The fixed jaw of a pipe wrench sits on a cast aluminium frame and takes the pipe's push; fitters must be able to change it with a hammer and punch. From the inner corner of its flat seat, the seat runs 32 mm outward. A slot 10 mm wide and 15 mm deep, in the frame's middle plane, begins 10 mm out, and a 5 mm cross hole pierces its cheeks 27.2 mm out and 5.8 mm deep. The frame's wall at the inner end, 0.2 mm behind the corner, is too thin to push on. The moving jaw's teeth, 3.25 mm apart and 22 mm across their pads, close to 10.7 mm from the seat near the corner, where the first tip stands 2.1 mm out, and 13.3 mm at the mouth. Hard pulls press 18 kN into the seat and drag 7 kN toward the inner end. Yearly need: 8,000, for use in rain and grit.

Teeth that bite steel pipe must be harder than it, over a body that doesn't crack. I forge the piece in 42CrMo4, temper it to 36 HRC, mill and drill it, and induction harden the teeth to 55 HRC.

The block is 33.8 mm long, 11 mm high and 22 mm wide. Its inner end stops at the seat's corner, so 0.2 mm stays open to the thin wall. The drag goes instead through a tab, 9.8 mm thick and 12 mm high, whose flat rear face meets the end of the slot: 7 kN over about 100 mm² is 70 MPa, which the casting can bear. The tab stops 3 mm short of the slot's floor, so the block rests on its seat.

The cross hole only holds the jaw down, and a plain 5 mm hole suits a spring pin that punches out. Ten teeth match the other jaw's 3.25 mm pitch and lean 10° toward the mouth, against the drag: each tip is a square corner, its front 35° and its back 55° off upright. Their roots have a 0.5 mm radius. Shut, the two rows mesh: the innermost tip stands 1.75 mm out, and at 2.1 mm its front flank leaves the 11 mm block only 10.5 mm high, clear of the other jaw's first tip at 10.7 mm.

The model, in FreeCAD:

```python
"""Heel jaw."""

import FreeCAD as App
import Part
from FreeCAD import Vector
from math import cos, radians, sin, tan

TEETH, TOOTH_PITCH, TOOTH_LEAN, TOOTH_ROOT_R = 10, 3.25, 35, 0.5  # the lean is the front flank's, in degrees off upright
JAW_Z = 11  # half the width of the jaws
FORGE_DRAFT, GRIND = 5, 0.3  # the flats have no close fit, and are only ground bright
PIN_AT = (27.2, 5.8)
HEEL_L, HEEL_H, HEEL_STOCK, HEEL_R, HEEL_BLEND = 33.8, 11, 2.3, 1.5, 2
HEEL_TEETH, HEEL_LEAD = (31, -HEEL_H, 0), 3
STEP_R = 1
TAB_T, TAB_FROM, TAB_H, TAB_R = 9.8, 10, 12, 0.6
SLOT_H = 15
SPRING_PIN_D = 5  # nominal diameter: that of the drilled hole

Z = Vector(0, 0, 1)


def drafted(edge_y, height):
    """A slab on z = 0, up to edge_y; its front and that edge lean in by the forging draft, and are rounded on top."""
    r = 2 * HEEL_R
    corner = Vector(HEEL_L - r, edge_y - r, 0)
    length, width = corner.x + HEEL_STOCK, corner.y + HEEL_H + HEEL_STOCK
    profile = Part.Face(Part.makePolygon([
        corner,
        corner + Vector(r, 0, 0),
        corner + Vector(r - height * tan(radians(FORGE_DRAFT)), 0, height),
        corner + Vector(0, 0, height),
        corner,
    ]))
    core = Part.makeBox(length, width, height, Vector(-HEEL_STOCK, -HEEL_H - HEEL_STOCK, 0))
    slab = core.multiFuse([
        profile.extrude(Vector(0, -width, 0)),
        profile.revolve(corner, Z, 90),
        profile.rotated(corner, Z, 90).extrude(Vector(-length, 0, 0)),
    ]).removeSplitter()
    # the front, the corner and the long edge, but not the two sawn sides
    rim = [
        e for e in slab.Edges
        if e.CenterOfMass.z > height - 0.01 and e.CenterOfMass.x > 0 and e.CenterOfMass.y > -HEEL_H
    ]
    return slab.makeFillet(HEEL_R, rim)


def tooth_roots(lead=0):
    """Roots of a row of teeth whose first tip is the origin; lead deepens the first."""
    a = radians(TOOTH_LEAN)
    flanks = [TOOTH_PITCH * sin(a) + lead] + [TOOTH_PITCH * sin(a)] * TEETH
    return [(k * TOOTH_PITCH - f * sin(a), -f * cos(a)) for k, f in enumerate(flanks)]


def tooth_gaps(lead=0):
    """What is cut away above that row."""
    a = radians(TOOTH_LEAN)
    roots, row = tooth_roots(lead), []
    back, up = (-6 * cos(a), 6 * sin(a)), (12 * sin(a), 12 * cos(a))
    for k, root in enumerate(roots):
        row += [root, (k * TOOTH_PITCH, 0)]
    (x0, y0), (x1, y1) = roots[0], roots[-1]
    row = row[:-1] + [
        (x1 + up[0], y1 + up[1]),
        (x0 + back[0] + up[0], y0 + back[1] + up[1]),
        (x0 + back[0], y0 + back[1]),
    ]
    outline = Part.makePolygon([Vector(x, y, -JAW_Z - 1) for x, y in row + row[:1]])
    gaps = Part.Face(outline).extrude(Vector(0, 0, 2 * (JAW_Z + 1)))
    # the roots only
    edges = [e for e in gaps.Edges if abs(e.CenterOfMass.z) < 1 and e.CenterOfMass.y < -1]
    return gaps.makeFillet(TOOTH_ROOT_R, edges)


def heel_forging():
    """The heel as forged, with stock on all but its front and the edge of its tab."""
    block = drafted(HEEL_STOCK, JAW_Z + GRIND)
    tab_top = TAB_T / 2 + HEEL_R
    half = block.fuse(drafted(TAB_H, tab_top)).removeSplitter()
    # the blend runs where the tab leaves the block
    join = App.BoundBox(2, -1, 1, HEEL_L, HEEL_STOCK, tab_top + 0.1)
    half = half.makeFillet(HEEL_BLEND, [e for e in half.Edges if join.isInside(e.CenterOfMass)])
    return half.fuse(half.mirror(Vector(0, 0, 0), Z)).removeSplitter()


jaw = Part.makeBox(40, 20, 2 * JAW_Z, Vector(0, -20, -JAW_Z))
jaw = jaw.makeFillet(STEP_R, [e for e in jaw.Edges if abs(e.CenterOfMass.z) < 1])

tab = Part.makeBox(40 - TAB_FROM, SLOT_H, TAB_T, Vector(TAB_FROM, 0, -TAB_T / 2))
tab = tab.makeFillet(TAB_R, [e for e in tab.Edges if abs(e.CenterOfMass.y - SLOT_H / 2) < 1])

teeth = tooth_gaps(HEEL_LEAD).rotated(Vector(0, 0, 0), Z, 180).translated(Vector(*HEEL_TEETH))
pin_hole = Part.makeCylinder(SPRING_PIN_D / 2, 2 * JAW_Z, Vector(*PIN_AT, -JAW_Z))

result = jaw.fuse(tab).common(heel_forging()).cut(teeth).cut(pin_hole).removeSplitter()
Part.show(result)
```
